We need 20,000 a year of a ten-tooth pinion for the third stage of a servo. It drives a 35-tooth wheel of module 0.4, profile shift -0.4, at 9 mm centres. Heights count from the thrust face of the lower bush: the driven wheel lies between 3.3 and 5.7 mm, and the upper bush's thrust face is at 5.9 mm. Both bushes are brass with 2.00 mm bores, the lower 1.65 mm deep and the upper 3 mm. A steel wheel with a 2 mm thick hub sits at the pinion's lower end and brings in 0.31 N m at stall. The pinion turns at up to 700 rpm in grease, and its radial play adds to the free play at the servo's arm.

Ten teeth at module 0.4 leave a root circle of only 3.32 mm. A 2 mm bore for a separate axle would leave 0.66 mm of metal under the teeth, so I cut the pinion on its own shaft.

The tooth force at stall is 310 / 2 = 155 N on a 2.4 mm wide mesh. I estimate the root stress at 510 MPa, which calls for case-hardened 16MnCr5. A profile shift of +0.4 thickens the roots and matches the wheel.

The piece is turned and hobbed, with 5.7 mm of teeth between the thrust faces and 0.2 mm of end play in all. The lowest 2 mm of the teeth are turned down to 4.4 mm as a toothed stub for the driving wheel. After hardening, the journals are ground to 1.98 mm for 0.02 mm of play. They are 1.6 and 2.9 mm long, with 0.3 mm lead-ins.

The model, in CadQuery:

```python
"""Second pinion. Cut on its own shaft, since a bore would leave too thin a rim under ten teeth.

z = 0 is the lower end of the teeth, 0.1 mm above the lower bush's thrust face when the end play is shared equally."""

from math import acos, cos, pi, radians, sin, tan
import cadquery as cq

COVER_H = 3
MIDDLE_H = 20.7
SEAM_Z = COVER_H + MIDDLE_H
LEAD_IN = 0.3
DECK_REBATE = 2


class Gear:
    def __init__(self, module, teeth, shift, backlash=0.02, pressure=20):
        self.module = module
        self.teeth = teeth
        self.shift = shift
        self.backlash = backlash
        self.pressure = pressure

    @property
    def tip_d(self):
        return self.module * (self.teeth + 2 + 2 * self.shift)

    @property
    def root_d(self):
        return self.module * (self.teeth - 2.5 + 2 * self.shift)


SECOND_PINION = Gear(0.4, 10, 0.4, 0.01)
THRUST_PLAY = 0.1
GEAR_GAP = 0.2
WHEEL_GAP = 0.3
DECK_T = 1.5
DECK_Z = SEAM_Z - DECK_REBATE
FIRST_W, SECOND_W, THIRD_W, OUTPUT_W = 1, 1.6, 2.4, 4.9
FIRST_Z = DECK_Z + DECK_T + GEAR_GAP
SECOND_Z = FIRST_Z + FIRST_W + WHEEL_GAP
OUTPUT_Z = SECOND_Z + SECOND_W
THIRD_Z = OUTPUT_Z + OUTPUT_W + WHEEL_GAP
THIRD_STUB_L = THIRD_W + THRUST_PLAY
TRAIN_TOP = THIRD_Z + THIRD_STUB_L
HAT_H = 5.6
HAT_ROOM_H = 3.6
SECOND_PINION_Z, SECOND_STUB_L = SECOND_Z + HAT_ROOM_H, HAT_H - HAT_ROOM_H
SECOND_PINION_L = TRAIN_TOP - SECOND_PINION_Z
SECOND_STUB_D = 4.4
JOURNAL_D = 1.98
LOWER_JOURNAL_L = 1.6
UPPER_JOURNAL_L = 2.9


def polar(r, angle):
    return r * cos(angle), r * sin(angle)


def turned(*profile):
    """A solid of revolution about Z, from its half section as (diameter, z)."""
    points = [(d / 2, z) for d, z in profile]
    return cq.Workplane("XZ").polyline(points).close().revolve(360, (0, 0, 0), (0, 1, 0))


def half_tooth(gear, r):
    """Half the angle that an involute tooth covers at radius r."""
    pressure = radians(gear.pressure)
    base = gear.module * gear.teeth / 2 * cos(pressure)
    roll = acos(base / max(r, base))
    at_pitch = (pi / 2 + 2 * gear.shift * tan(pressure) - gear.backlash / gear.module) / gear.teeth
    return at_pitch + tan(pressure) - pressure - tan(roll) + roll


def toothed(gear):
    """The outline of a spur gear with a tooth on +X. The roots are round."""
    tip, root = gear.tip_d / 2, gear.root_d / 2
    foot = root + 0.25 * gear.module
    radii = [foot + (tip - foot) * k / 4 for k in range(5)]
    pitch = 2 * pi / gear.teeth
    outline = cq.Workplane("XY").moveTo(*polar(foot, -half_tooth(gear, foot)))
    for at in (k * pitch for k in range(gear.teeth)):
        rising, falling = ([polar(r, at + side * half_tooth(gear, r)) for r in radii] for side in (-1, 1))
        outline = (
            outline.spline(rising[1:], includeCurrent=True)
            .threePointArc(polar(tip, at), falling[-1])
            .spline(falling[-2::-1], includeCurrent=True)
            .threePointArc(polar(root, at + pitch / 2), polar(foot, at + pitch - half_tooth(gear, foot)))
        )
    return outline.close()


def pinion_teeth(gear, length, stub_d, stub_l, lead_in):
    """Toothed from end to end; from z = 0 the teeth are turned down to a stub that carries the wheel."""
    return toothed(gear).extrude(length).cut(
        turned((stub_d - 2 * lead_in, 0), (2 * stub_d, 0), (2 * stub_d, stub_l), (stub_d, stub_l), (stub_d, lead_in))
    )


teeth = pinion_teeth(SECOND_PINION, SECOND_PINION_L, SECOND_STUB_D, SECOND_STUB_L, LEAD_IN)
result = (
    cq.Workplane("XY", origin=(0, 0, -LOWER_JOURNAL_L))
    .circle(JOURNAL_D / 2)
    .extrude(LOWER_JOURNAL_L + SECOND_PINION_L + UPPER_JOURNAL_L)
    .edges("%CIRCLE")
    .chamfer(LEAD_IN)
    .union(teeth)
)
```
